- Hinges a balancer's rod end in a forked lug on a robot's cast arm.
- Datum: the lug's machined outer face, 76 mm across.
- Bore in the lug: 35 mm H7, blind, 152 mm deep. A slot crosses it from 52 to 120 mm below the datum.
- In the slot, centred 86 mm deep, sits a bearing with a 35 mm bore, 28 mm wide, between loose spacers.
- Two M6 threads in the outer face, on a 56 mm circle.
- Load: 53 kN across the bearing, 69 kN at the relief pressure. The pin must neither turn nor walk out.
- It is pushed in last, by hand, through lug, spacers and bearing.
- 400 a year.

If the lugs hold the pin only at the slot's edges, 68 mm apart, and the bearing spreads its load over 28 mm, the bending moment is 53 kN x (17 − 3.5) mm = 716 N m. On 35 mm diameter that is 170 MPa, and 221 MPa at relief pressure. Heat-treated 42CrMo4 has ample reserve.

The shank is 34.97 mm, so it slides in by hand. It is 150 mm long and stops 2 mm short of the blind end. The last 4 mm taper to 32 mm and find their way through spacers and bearing.

Head and shank are one piece. The head is 72 mm across and 6 mm thick, and two M6 screws through it stop the pin from turning and from walking out. Turning it from 75 mm bar wastes steel, but saves a separate keeper plate and the slot for it.

With a plain head, a pin that sticks can't be got out again: the bore is blind, so nothing can drive it from behind, and the head lies flat on the lug and offers nothing to pull on. So the head has two M8 threads right through it, on the 56 mm circle, midway between the M6 screws. Screws in them press on the lug's face and jack the pin out, once the arm has been propped and then the balancer's pressure let off. The balancer helps to carry the arm, which could otherwise drop.

CAD program (FreeCAD, mm):

```python
"""Eye pin."""

import math
import FreeCAD as App
import Part
from FreeCAD import Vector

CLEAR = {3: 3.4, 4: 4.5, 5: 5.5, 6: 6.6, 8: 9, 10: 11, 12: 13.5, 16: 17.5, 20: 22, 24: 26}
EYE_PIN_LENGTH, KEEPER_D, KEEPER_THICK = 150, 72, 6
KEEPER_RING_D, KEEPER_SCREWS, KEEPER_SCREW = 56, 2, 6
PIN_D = 35
JACK_THREAD = 8  # screws in these threads press on the lug and jack a stuck pin out


def polar(r, angle):
    return r * math.cos(math.radians(angle)), r * math.sin(math.radians(angle))


def around(circle, count):
    """The places of a ring of screws, which straddle the x axis."""
    return [polar(circle / 2, (k + 0.5) * 360 / count) for k in range(count)]


def turned(profile):
    """Revolves (radius, height) corners about the z axis."""
    points = [Vector(r, 0, z) for r, z in profile]
    face = Part.Face(Part.makePolygon(points + points[:1]))
    return face.revolve(Vector(0, 0, 0), Vector(0, 0, 1), 360)


def drilled(points, d, depth):
    """Holes through a wall that stands on z = 0."""
    return [Part.makeCylinder(d / 2, depth, Vector(x, y, 0)) for x, y in points]


EYE_PIN = [(0, -EYE_PIN_LENGTH), (PIN_D / 2 - 1.5, -EYE_PIN_LENGTH), ((PIN_D - 0.03) / 2, 4 - EYE_PIN_LENGTH), ((PIN_D - 0.03) / 2, 0), (KEEPER_D / 2, 0),
           (KEEPER_D / 2, KEEPER_THICK - 1), (KEEPER_D / 2 - 1, KEEPER_THICK), (0, KEEPER_THICK)]

pin = turned(EYE_PIN)
screws = drilled(around(KEEPER_RING_D, KEEPER_SCREWS), CLEAR[KEEPER_SCREW], KEEPER_THICK)
jacks = drilled([(side * KEEPER_RING_D / 2, 0) for side in (1, -1)], JACK_THREAD, KEEPER_THICK)  # midway between the screws

result = pin.cut(screws + jacks)
Part.show(result)
```
